Body of a robot's vertical slide, 300 a year.

- Datum: back face y = 0, forward positive; middle x = 0, positive to the right as seen from the front; lower end z = 0.
- A foot block closes it at z = 0, a lid at z = 339.
- Cross slide behind: M5 threads at x = −8 and 34, 4 mm dowels at x = 13, all at z = 90 and 182.
- Rail: 15 wide, 276 long, centred at x = −22.5, z = 139, seat at y = 14, M4 screws at 60 pitch.
- End blocks inside: M4 threads at x = 3 and 35, z = 8; x = −7 and 35, z = 288.
- Motor plate: runs out backward at z = 298 to 304, 76 wide.
- Belt: runs out backward above the motor plate at z = 307 to 323, between x = −3 and 26.
- Carriage ears: leave forward at x = ±36 to ±40.5.
- Home switch: M3 at x = 1.5, z = 234 and 242; lead leaves backward.
- Load: 600 N of thrust at a tool 113 ahead of the back.

Everything lies along one direction, so a channel in 6063-T6 profile, 94 wide and 55 deep, suits the job. The open front lets the fitter reach rail, screw and switch.

The back is 6 mm, enough for countersunk M5 heads, and the sides are 4. The worst moment is 600 N × 113 mm = 68 N m. With about 275,000 mm⁴ the front edges see some 10 MPa.

A rib raises the rail's seat to y = 14, which gives the M4 threads 8 mm of depth. A shoulder 2 mm high beside it lines the rail up without a gauge. The seat is milled, because an extruded surface is not true enough for a rail.

The front lips end at x = ±41.5, 1 mm outside the ears. A notch 84 wide is milled through the back from just under the motor plate to the top. A 10 mm hole lets the switch lead out. Threads and fits are masked for anodising.

CAD program (CadQuery, mm):

```python
"""Z housing. Forward is -y here, and the lower end lies at z = 6, so the brief's z is 6 less; x is the same."""

import math
import cadquery as cq

PITCH = {3: 0.5, 4: 0.7, 5: 0.8, 6: 1, 8: 1.25}
CLEARANCE = {3: 3.4, 4: 4.5, 5: 5.5, 6: 6.6}
LEAD_IN = 0.5
DOWEL_D = 4
DOWEL_PLAY = 0.05
RAIL_15 = (15, 15, 60, 4, 9.7)
Z_RAIL_L = 276
FLAG_T = 1
LEAD_HOLE_D = 10
BEAM_Z = 546
X_ARM_Z = (-45, 47)
Z_FOOT = 405
Z_HALF_W = 47
Z_DEPTH = 55
Z_LIP_X = 41.5
Z_HEIGHT, Z_WALL, Z_BACK_T, Z_BLOCK_HALF_W, Z_BLOCK_T = 345, 4, 6, 41, 20
Z_FOOT_PLATE = (-3, 6)
Z_FOOT_PAD = 22
Z_RAIL_X = -22.5
Z_RAIL_Y = -14
Z_RAIL_MID = 145
SCREW_X = 19
Z_PLATE_Z = 304
Z_TOP_BLOCK = Z_PLATE_Z - Z_BLOCK_T
NUT_BRACKET_HALF_W = 17
Z_SWITCH = (SCREW_X - NUT_BRACKET_HALF_W - FLAG_T / 2, 231)
Z_LEAD_HOLE = (35, 268)
Z_TOP_MID = Z_TOP_BLOCK + Z_BLOCK_T / 2

# Seats on the inner face of the back are (x, z), those on its outer face (z, x).
INSIDE = cq.Workplane("XZ", origin=(0, -Z_BACK_T, 0))
OUTSIDE = cq.Workplane("ZX")
Z_HOUSING_SEATS = [(x, z + BEAM_Z - Z_FOOT) for x in (-8, 34) for z in X_ARM_Z]
Z_HOUSING_DOWELS = [(z + BEAM_Z - Z_FOOT, 13) for z in X_ARM_Z]
Z_END_SEATS = [(z, x) for left, z in ((3, (Z_FOOT_PLATE[1] + Z_FOOT_PAD) / 2), (-7, Z_TOP_MID)) for x in (left, 35)]
SWITCH_SEATS = [(Z_SWITCH[1] + z, Z_SWITCH[0]) for z in (9, 17)]


def rounded(body, r, corners):
    """Fillets the upright edges that stand at the given corners (x, y)."""
    def at_corner(e):
        c = e.Center()
        return any(math.hypot(c.x - x, c.y - y) < 0.01 for x, y in corners)

    return body.edges("|Z").filter(at_corner).fillet(r)


# Section: two grooved walls, the back and the rib that carries the rail
inner, edge = Z_HALF_W - Z_WALL, Z_RAIL_X - RAIL_15[0] / 2
lines = [p for y in (-14, -40) for p in ((Z_HALF_W, y), (Z_HALF_W - 0.8, y - 0.8), (Z_HALF_W, y - 1.6))]
wall = [
    (Z_HALF_W, 0),
    *lines,
    (Z_HALF_W, -Z_DEPTH),
    (Z_LIP_X, -Z_DEPTH),
    (Z_LIP_X, 4 - Z_DEPTH),
    (inner, 5.5 - Z_DEPTH),
    (inner, -Z_BACK_T),
]
rib = [
    (edge + 15, -Z_BACK_T),
    (edge + 15, Z_RAIL_Y),
    (edge, Z_RAIL_Y),
    (edge, Z_RAIL_Y - 2),
    (edge - 3, Z_RAIL_Y - 2),
    (edge - 3, -Z_BACK_T),
]
other_wall = [(-x, y) for x, y in reversed(wall)]

body = (
    cq.Workplane("XY", origin=(0, 0, Z_FOOT_PLATE[1]))
    .polyline([*wall, *rib, *other_wall])
    .close()
    .extrude(Z_HEIGHT - Z_FOOT_PLATE[1])
)
body = rounded(body, 1, [(s * x, y) for s in (-1, 1) for x, y in ((Z_HALF_W, 0), (inner, -Z_BACK_T))])
body = rounded(body, 2, [(s * Z_HALF_W, -Z_DEPTH) for s in (-1, 1)])
body = rounded(body, 0.5, [(-Z_LIP_X, -Z_DEPTH), (Z_LIP_X, -Z_DEPTH), rib[0], rib[-1]])

# Notch in the top of the back
notch_z0, notch_z1 = Z_PLATE_Z - 0.5, Z_HEIGHT + 10
notch = (
    cq.Workplane("XZ", origin=(0, 0, (notch_z0 + notch_z1) / 2))
    .rect(2 * (Z_BLOCK_HALF_W + 1), notch_z1 - notch_z0)
    .extrude(2 - Z_RAIL_Y)
    .edges("|Y")
    .fillet(4)
)
body = body.cut(notch)

# Rail threads; each ends in its core hole
core = (4 - PITCH[4]) / 2
thread_end = Z_RAIL_Y + 8
core_end = thread_end + 2 * PITCH[4]
thread = (
    cq.Workplane("XY")
    .polyline([
        (0, Z_RAIL_Y),
        (2, Z_RAIL_Y),
        (2, thread_end),
        (core, thread_end),
        (core, core_end),
        (0, core_end + core * math.tan(math.radians(20))),
    ])
    .close()
    .revolve(360, (0, 0, 0), (0, 1, 0))
)
count = int((Z_RAIL_L - 12) // RAIL_15[2]) + 1
for k in range(count):
    z = Z_RAIL_MID + (k - (count - 1) / 2) * RAIL_15[2]
    body = body.cut(thread.translate((Z_RAIL_X, 0, z)))

# Clearance holes for ISO 10642 heads, dowel bores with a lead-in, switch threads and the lead hole
dowel_bore = DOWEL_D + DOWEL_PLAY
result = (
    body
    .copyWorkplane(INSIDE)
    .pushPoints(Z_HOUSING_SEATS)
    .cskHole(CLEARANCE[5], 2 * 1.12 * 5, 90)
    .copyWorkplane(OUTSIDE)
    .pushPoints(Z_HOUSING_DOWELS)
    .cskHole(dowel_bore, dowel_bore + 2 * LEAD_IN, 90)
    .copyWorkplane(OUTSIDE)
    .pushPoints(Z_END_SEATS)
    .cskHole(CLEARANCE[4], 2 * 1.12 * 4, 90)
    .copyWorkplane(OUTSIDE)
    .pushPoints(SWITCH_SEATS)
    .hole(3)
    .copyWorkplane(OUTSIDE)
    .pushPoints([(Z_LEAD_HOLE[1], Z_LEAD_HOLE[0])])
    .hole(LEAD_HOLE_D)
)
```
